Fine dust must not slip past the filter of a small vacuum cleaner on its way to the fan, at up to 2.8 kPa. The filter's clean face, 84 x 25 mm with a 1.8 mm rim, stands 2.1 mm off a flat plastic wall, and the outlet in that wall is 44 x 14 mm, centred 12.6 mm along and 2.3 mm above the filter's centre. The seal between them stays on the filter when owners lift it out to clean it; 50,000 are needed a year.

A flat gap and a light pressure suit a foam ring. Closed cells let no air through, and an adhesive face keeps the ring on the filter. It is cut from sheet on a steel-rule die, which costs little.

The foam is 3 mm thick and is squeezed to 2.1 mm. That 30% takes up an uneven wall without pushing the filter away.

Outside, the ring measures 83 x 24.6 mm, just inside the filter's edge, so it doesn't catch when the filter slides in. The band is 3.1 mm wide, more than the rim, which gives the adhesive a better hold. A wider band would hang over the outlet, because the ring's inner edge is already level with the top of the opening.

The model, in OpenSCAD:

```openscad
// Filter seal. .

$fn = 96;

WALL = 2.0;
BOX_Z = 70.5;
BOX_FLOOR = BOX_Z + WALL;
FOAM = 3;
FILTER_X = [5.4, 89.4];
FILTER_TOP = 97.5;

wide = FILTER_X[1] - FILTER_X[0] - 1;
high = FILTER_TOP - BOX_FLOOR - 0.4;

module centred(wide, high, r) {
    offset(r = r)
        square([wide - 2 * r, high - 2 * r], center = true);
}

module foam_seal() {
    linear_extrude(height = FOAM)
        difference() {
            children(0);
            children(1);
        }
}

foam_seal() {
    centred(wide, high, 2);
    centred(wide - 6.2, high - 6.2, 1);
}
```
